A code-reading camera looks straight up through the middle of a robot's turntable. It needs a housing that also keeps dust and dropped screws out of the electronics below.

The camera body is 46 mm square and 24 mm high; its lens reaches 32 mm above its base. Two M3 threads in the base are 32 mm apart, and its cable leaves downward between them through a space of 14 mm. Above it is a thin steel floor, 1.5 mm, with a 90 mm round opening and four 3.4 mm clearance holes for M3 screws on a 104 mm circle.

Set the lens 20 to 30 mm below that floor, so that nothing dropped on the floor strikes it. You have 90 mm of depth under the floor. The camera weighs 110 g, and stray reflections upset it. Quantity: 200 a year.

A round opening, a small load and 200 pieces a year point to a turned cup; a mould would not pay. I take black acetal bar. It cuts cleanly, needs no coating, and its dark wall reflects little into the lens.

The bore is 90 mm, the same as the opening, so the cup hides nothing from the camera that the floor doesn't. The camera's 65 mm diagonal fits with room for fingers. The cup is 62 mm deep with a 3 mm bottom, which puts the tip of the lens 62 − 3 − 32 = 27 mm below the cup's rim. Left open, the cup would save it only from things wider than 90 mm: a small screw could fall in and strike the lens. So I close it with a clear polycarbonate pane, 116 mm across and 1.5 mm thick, with the flange's four holes, clamped between floor and flange by M3 × 12 screws with self-locking nuts, put in without threadlocker, which can crack polycarbonate. The pane is a piece of its own, cut from sheet; the program builds the cup. The lens is then 27 + 1.5 = 28.5 mm below the floor, within the limits. Dirt will settle on the pane, in the camera's view, and must be wiped off. The pane has an anti-reflective coating on both faces, and reading codes through it is still to be tried.

A 3 mm flange, 116 mm across, lies under the pane and takes the four M3 screws, with a nut on each beneath it, as its holes are 3.4 mm clearance holes like the floor's. The walls are 3 mm as well, plenty for 110 g. The bottom has a 14 mm hole for the cable and two clearance holes, so the camera is screwed on from below.

The model, in CadQuery:

```python
"""Camera cup."""

import math
import cadquery as cq


def sin(degrees):
    return math.sin(math.radians(degrees))


def cos(degrees):
    return math.cos(math.radians(degrees))


def polar(radius, angles, x=0, y=0):
    return [(x + radius * cos(a), y + radius * sin(a)) for a in angles]


CLEAR = {3: 3.4, 4: 4.5, 5: 5.5, 6: 6.6, 8: 9, 10: 11, 12: 13.5}  # clearance holes
LEAD = 0.5  # lead-in chamfers
WELL_HOLE = 90
CUP_SCREWS = polar(52, range(0, 360, 90))  # through the floor, the clear pane and the flange
CUP_H = 62
CUP_WALL = 3
CAMERA_SCREWS = ((-16, 0), (16, 0))


def bore(places, d, depth, z=0):
    """Holes that reach so far to each side of their places."""
    return cq.Workplane("XY", origin=(0, 0, z)).pushPoints(places).circle(d / 2).extrude(depth, both=True)


inner, outer = WELL_HOLE / 2, WELL_HOLE / 2 + CUP_WALL
cup = (
    cq.Workplane("XZ")
    .polyline([
        (7, -CUP_H),
        (outer - 1, -CUP_H),
        (outer, 1 - CUP_H),
        (outer, -CUP_WALL),
        (58, -CUP_WALL),
        (58, 0),
        (inner + LEAD, 0),
        (inner, -LEAD),
        (inner, CUP_WALL - CUP_H),
        (7, CUP_WALL - CUP_H),
    ])
    .close()
    .revolve(360, (0, 0, 0), (0, 1, 0))
    .cut(bore(CUP_SCREWS, CLEAR[3], CUP_WALL))
    .cut(bore(CAMERA_SCREWS, CLEAR[3], CUP_WALL, z=-CUP_H))
)

result = cup
```
